A fisheye camera looks out of the left cheek of a small drone and needs a window that keeps out dust and rain.

Datum: x to the tail, y to the right, z up, in mm.
- Opening in the cover, seen from the side, with rounded corners at (x, z): (-76.3, 52.2), (-72.5, 55.7), (-65.2, 57.8), (-67.6, 51.4), (-71.8, 49.2).
- The cover is about 1.1 thick at the crease, and thickens downward to about 1.7 at the opening's lower edge. A crease in its outside runs through (-77, -18.1, 53.2), (-72, -21.8, 55.4) and (-65, -24.9, 58.4). Below that the cheek is nearly upright; above it the cover leans inward.
- The camera's back is at (-66.7, -15.7, 53.5). It looks level, 30 degrees ahead of straight left, and is 4.4 long. Nothing may touch its lens.
- The outside must be flush with the cover.
- It is fitted from inside the cover.
- 150,000 a year.

The outside has to continue the cheek, so it follows the cover's surface across the crease. The back runs parallel to the cheek, 2.5 mm behind it, and carries straight on up past the crease. This leaves about 0.7 mm of flange at the lower edge and 1.1 mm before the lens.

A flat back, square to the camera's view, would be easier to polish in the tool, but it would spoil the camera's picture. The window would be 2.0 to 3.5 mm thick, and from front to rear the cheek curves at a radius of about 27 mm, so with a flat behind it the polycarbonate (index 1.585) would be a lens of 27 / 0.585 = 46 mm focal length in the level direction and almost none upright. That distorts the picture and pulls its focus apart. With parallel faces the radii are 27 and 24.5 mm, and 1 / f = 0.585 x (1 / 27 - 1 / 24.5 + 0.585 x 2.5 / (1.585 x 27 x 24.5)) gives f = -720 mm, which is too weak to matter to a fisheye camera.

One strip stays poor. The crease runs close along the window's top edge, and the outside begins to round over about 1.3 mm below it, at a radius of only about 3 mm. So in a strip up to 1.5 mm deep along that edge the picture is still bent, and a parallel back doesn't cure it. The lead engineer has to choose: either the software leaves that strip out of the picture, or the cover's crease moves up clear of the opening.

Tinted polycarbonate suits a window that gets knocked, and injection moulding in a polished tool gives both faces without further work.

The edge is 0.06 mm smaller than the opening all round. Along the lower and rear part a flange reaches 0.9 mm past the opening, behind the skin. It sets how far the window comes out and gives the adhesive a face to hold.

The model, in CadQuery:

```python
"""Left teardrop window."""

import math
import cadquery as cq

WALL = 0.9
COVER_ROWS = [
    (-81, 16.6, 2.2, 46.5, 14.3, 51.8, 11.3, 53.9, 6, 54.1, 54.2),
    (-77, 20.2, 1.9, 46.5, 18.1, 53.2, 14.3, 55.9, 7, 56.5, 56.6),
    (-72, 23.3, 1.2, 46.5, 21.8, 55.4, 17.5, 58.1, 9, 58.9, 59.1),
    (-65, 26, 0.5, 46.5, 24.9, 58.4, 20, 60.6, 10, 61.2, 61.5),
    (-55, 26.9, 0.2, 46.5, 25.6, 58.8, 21, 61.9, 11, 63, 63.3),
    (-42, 26.8, 0.1, 44, 25.5, 58.8, 21, 62.4, 11, 64, 64.3),
    (-28, 26, 0.1, 44, 24.8, 58.6, 20.5, 62, 11, 64.2, 64.6),
    (-15, 24.3, 0.1, 43.5, 24.1, 48.5, 20, 59.3, 10, 64.2, 64.8),
    (9, 23.6, 0.1, 43, 23.4, 48.4, 19, 59, 10, 64.2, 64.9),
    (33, 23.6, 0.1, 40, 23.3, 50, 18, 58.8, 10, 63.4, 64),
    (48, 33, 0.1, 38.5, 32.8, 44.2, 17.5, 57.9, 9.5, 61.8, 62.4),
    (57, 33, 0.1, 38.5, 32.8, 43.8, 16.5, 56.8, 9, 60, 60.6),
    (63, 31.6, 0.1, 38.5, 31.4, 43.4, 16, 53.8, 9, 56.8, 57.4),
    (69, 27, 0.1, 38.5, 26.8, 43, 16, 51, 9, 52.6, 53),
]
COVER_EXTRA = [(-81, 0.1, 0.3, 0.3), (-62, 0.15, 0.1, 0.1), (-24, 0.2, 0.05, 0.1), (-15, 0.2, 0, 0.1), (30, 0.15, 0, 0.1), (38, 0.1, 0.05, 0.05), (69, 0.05, 0.05, 0.05)]
FLANGE = 0.9
TEARDROP_T = 2.5  # from the cheek's outside to the window's back
TEARDROP = [(-76.3, 52.2), (-72.5, 55.7), (-65.2, 57.8), (-67.6, 51.4), (-71.8, 49.2)]  # x, z


def softened(points, reach):
    """A closed outline through these corners, each blended over about its reach (0 leaves it sharp)."""
    points = [cq.Vector(p) for p in points]

    def toward(k, step):
        way = points[(k + step) % len(points)] - points[k]
        return points[k] + way * (0.48 * reach[k] / math.hypot(reach[k], 0.48 * way.Length))

    edges = []
    for k, corner in enumerate(points):
        if reach[k]:
            edges.append(cq.Edge.makeBezier([toward(k, -1), corner, toward(k, 1)]))
        edges.append(cq.Edge.makeLine(toward(k, 1), toward((k + 1) % len(points), -1)))
    return cq.Wire.assembleEdges(edges)


def grown(points, by):
    """A convex outline's corners, with every side moved outward."""
    turn = math.copysign(1, sum(a[0] * b[1] - b[0] * a[1] for a, b in zip(points, points[1:] + points[:1])))
    out = []
    for before, corner, after in zip(points[-1:] + points, points, points[1:] + points[:1]):
        n1, n2 = (cq.Vector(b[1] - a[1], a[0] - b[0], 0).normalized() * turn for a, b in ((before, corner), (corner, after)))
        move = (n1 + n2) * (by / (1 + n1.dot(n2)))
        out.append((corner[0] + move.x, corner[1] + move.y))
    return out


def stations(rows, count):
    """Rows at even steps, on curves that pass through the given ones and never overshoot them."""
    rates = [[(v - u) / (b[0] - a[0]) for u, v in zip(a, b)] for a, b in zip(rows, rows[1:])]
    slopes = [rates[0], *([2 * p * q / (p + q) if p * q > 0 else 0 for p, q in zip(a, b)] for a, b in zip(rates, rates[1:])), rates[-1]]
    out = []
    for i in range(count):
        x = rows[0][0] + (rows[-1][0] - rows[0][0]) * i / (count - 1)
        k = max(j for j in range(len(rows) - 1) if rows[j][0] <= x + 1e-9)
        h = rows[k + 1][0] - rows[k][0]
        t = (x - rows[k][0]) / h
        out.append([(1 + 2 * t) * (1 - t) ** 2 * a + t * (1 - t) ** 2 * h * p + t * t * (3 - 2 * t) * b + t * t * (t - 1) * h * q
                    for a, b, p, q in zip(rows[k], rows[k + 1], slopes[k], slopes[k + 1])])
    return out


def skin(sections, reach, inset=0):
    """A symmetric body lofted through half sections (points from its open side to its middle line), moved in by inset."""
    wires = []
    for k, half in enumerate(sections):
        behind, ahead = sections[max(k - 1, 0)], sections[min(k + 1, len(sections) - 1)]
        rising = math.copysign(1, half[-1].z - half[0].z)
        normals = [cq.Vector(0, b.z - a.z, a.y - b.y).normalized() * rising for a, b in zip(half, half[1:])]
        normals = [normals[0], *normals, cq.Vector(0, -normals[-1].y, normals[-1].z)]
        moved = []
        for j, corner in enumerate(half):
            run = (ahead[j] - behind[j]) * (1 / (ahead[j].x - behind[j].x))
            n1, n2 = normals[j], normals[j + 1]
            t1, t2 = (inset * math.hypot(1, run.dot(n)) for n in (n1, n2))
            moved.append(corner - (n1 + n2) * ((t1 + t2) / (n1 + n2).Length ** 2) - (n1 - n2) * ((t1 - t2) / ((n1 - n2).Length ** 2 + 0.1)))
        other = [cq.Vector(p.x, -p.y, p.z) for p in moved[-2::-1]]
        wires.append(softened([*moved[:-1], *([moved[-1]] if len(reach) == len(half) else []), *other], reach + reach[len(half) - 2::-1]))
    return cq.Workplane(obj=cq.Solid.makeLoft(wires))


def cover_skin(inset=0):
    sections = []
    for (x, w, tuck, z, *up, crown), (_, *extra) in zip(stations(COVER_ROWS, 41), stations(COVER_EXTRA, 41)):
        roof, slope, cheek = (more * min(inset / WALL, 1) for more in extra)
        widest = w - tuck + 0.08 - cheek if inset else w  # the inside doesn't follow the tuck, so that the core can leave
        foot = widest + 0.12 if inset else w - tuck
        corners = [(foot, z - 7), (widest, z), (up[0] - cheek, up[1] - slope / 2), (up[2] - slope / 2, up[3] - slope), (up[4], up[5] - roof), (0, crown - roof)]
        sections.append([cq.Vector(x, *p) for p in corners])
    return skin(sections, [0, 2.5, 1.4, 4, 8, 8], inset)


def teardrop_opening(by, y0=-11, y1=-35):
    outline = softened([(x, y0, z) for x, z in grown(TEARDROP, by)], [1.4, 4, 1, 3, 3])
    return cq.Workplane(obj=cq.Solid.extrudeLinear(outline, [], cq.Vector(0, y1 - y0, 0)))


def behind_window():
    """The room behind the window's back, which is parallel to the cheek and runs straight on past the crease."""
    sections = []
    for x, w, tuck, z, crease_y, crease_z, *_ in stations(COVER_ROWS, 41)[:9]:
        y1, z1 = 2 * crease_y - w, 2 * crease_z - z  # as far over the crease as the cheek's foot is under it
        sections.append([cq.Vector(x, w, z), cq.Vector(x, y1, z1), cq.Vector(x, 0, z1)])
    return skin(sections, [0, 0], TEARDROP_T)


def make_left_teardrop_window():
    flange = (
        teardrop_opening(FLANGE)
        .intersect(cq.Workplane().box(14, 35, 9, centered=False).translate((-74, -35, 45)))
        .intersect(cover_skin(WALL + 0.05))
    )
    pane = teardrop_opening(-0.06).intersect(cover_skin())
    return flange.union(pane).cut(behind_window())


result = make_left_teardrop_window()
```
